On the right end of a car's electric motor sits a ring-shaped inverter, and an output shaft runs out through its middle. Design the case round both; five a year. All z are from the motor's middle.

- Motor end: face at z 135 with a centring recess 206 x 3; eight M8 screws on a 235 circle, the first at 22.5 degrees. A mounting plate with a 215 opening clamps the case from z 145 outward.
- Inverter: 190 across, its back at z 240. Three M6 threads, 14 deep, at radius 75 and angles 0 and ±95 degrees. Five ports of 19.7 with O-rings at radius 74, 26 degrees apart about 180 degrees, must reach outside.
- A terminal block inside reaches radius 96.
- Shaft bearing 30 x 55 x 13, held both ways; outside it a seal 35 x 55 x 7. The shaft and its joint, 4 kg, add 120 N in a pothole.
- The joint turns beyond z 278. Spray outside, dry inside.

The case is a cup round one axis. At five a year I turn it from 6061-T6 bar; a casting would need a pattern and the same bores machined afterwards.

Its outside is 214, to pass the 215 opening, and its bore 198, which clears the terminal block by 3. That leaves an 8 mm wall. A 250 flange, 10 thick, fills the space up to the mounting plate, and a 205.85 nose centres the case in the motor's recess.

The floor runs from z 240 to 270. It is 30 thick because the shaft's parts lie in it one behind the other: a 3 mm shoulder, the bearing, a groove for a circlip and the seal, the last three in one 55 mm bore. It still ends 8 mm short of the joint.

Five 20 mm holes take the sealed ports. A sharp inner edge would cut the O-rings as the ports slide in, so each hole has a lead-in at z 240, 2 mm deep and opening to 21.5 mm. Three 6.6 mm holes let M6 x 40 screws pull the inverter against the floor, with 10 mm of thread engaged.

Metal on metal does not keep spray out: water can creep through the flange joint, and under the three M6 heads, down their holes and along the inverter's back to live parts. So the flange's face gets a ring of liquid sealant inside its eight screws, and the undersides of those three heads get it too. Whoever undoes either joint must clean it and seal it afresh.

The model, in CadQuery:

```python
"""Inverter housing."""

import cadquery as cq

MOTOR_D = 250
MOTOR_HALF = 115
SHIELD_T = 20
CASE_D = 214
CASE_FLANGE = 10
CASE_END = 270
MOTOR_SCREWS = 8
MOTOR_PCD = 235
INVERTER_PCD = 150
LEAD_R = 84
LINK_BEARING = (30, 55, 13)
PORT_D = 20
PORT_LEAD_IN = (21.5, 2)  # for the ports' O-rings: diameter at the floor, and depth
CASE_PILOT = (206, 3)
LINK_SHOULDER = 3
LINK_CIRCLIP = (58, 2)
CASE_FACE = MOTOR_HALF + SHIELD_T
INVERTER_FLOOR = 240

# radius, start angle, angle spanned, count
MOTOR_BOLTS = (MOTOR_PCD / 2, 22.5, 360, MOTOR_SCREWS)
INVERTER_SCREWS = (INVERTER_PCD / 2, -95, 2 * 95, 3)
INVERTER_WAYS = (LEAD_R - 10, 180 - 2 * 26, 4 * 26, 5)  # coolant in, plus, signals, minus, coolant out
PILOT_FLOOR = CASE_FACE - CASE_PILOT[1]
LINK_SEAT = (INVERTER_FLOOR + LINK_SHOULDER, INVERTER_FLOOR + LINK_SHOULDER + LINK_BEARING[2])
LINK_GROOVE = (LINK_SEAT[1], LINK_SEAT[1] + LINK_CIRCLIP[1] + 0.15)


def holes(d, places):
    return cq.Workplane("XY").polarArray(*places).circle(d / 2).extrude(CASE_END + 10)


def case_outside(bore):
    pilot, nose = CASE_PILOT[0] / 2 - 0.075, PILOT_FLOOR + 0.3
    return [
        (bore, nose),
        (pilot, nose),
        (pilot, CASE_FACE),
        (MOTOR_D / 2, CASE_FACE),
        (MOTOR_D / 2, CASE_FACE + CASE_FLANGE),
        (CASE_D / 2, CASE_FACE + CASE_FLANGE),
        (CASE_D / 2, CASE_END - 4),
        (CASE_D / 2 - 4, CASE_END),
    ]


def make_inverter_housing():
    """The output shaft pushes its bearing against the shoulder; the circlip holds it the other way."""
    seat, wall, low = LINK_BEARING[1] / 2, CASE_D / 2 - 8, LINK_SEAT[0]
    groove = [
        (seat, LINK_GROOVE[1]),
        (LINK_CIRCLIP[0] / 2, LINK_GROOVE[1]),
        (LINK_CIRCLIP[0] / 2, LINK_GROOVE[0]),
        (seat, LINK_GROOVE[0]),
    ]
    profile = [
        *case_outside(wall),
        (seat, CASE_END),
        *groove,
        (seat, low),
        (seat - 4, low),
        (seat - 4, INVERTER_FLOOR),
        (wall, INVERTER_FLOOR),
    ]
    lead_in = cq.Solid.makeCone(PORT_LEAD_IN[0] / 2, PORT_D / 2, PORT_LEAD_IN[1])
    lead_ins = (
        cq.Workplane("XY", origin=(0, 0, INVERTER_FLOOR))
        .polarArray(*INVERTER_WAYS)
        .eachpoint(lambda loc: lead_in.moved(loc), True)
    )
    return (
        cq.Workplane("XZ")
        .polyline(profile)
        .close()
        .revolve(360, (0, 0, 0), (0, 1, 0))
        .cut(holes(9, MOTOR_BOLTS))  # liquid sealant goes on the flange's face, inside these
        .cut(holes(6.6, INVERTER_SCREWS))  # and under these screws' heads
        .cut(holes(PORT_D, INVERTER_WAYS))
        .cut(lead_ins)
    )


result = make_inverter_housing()
```
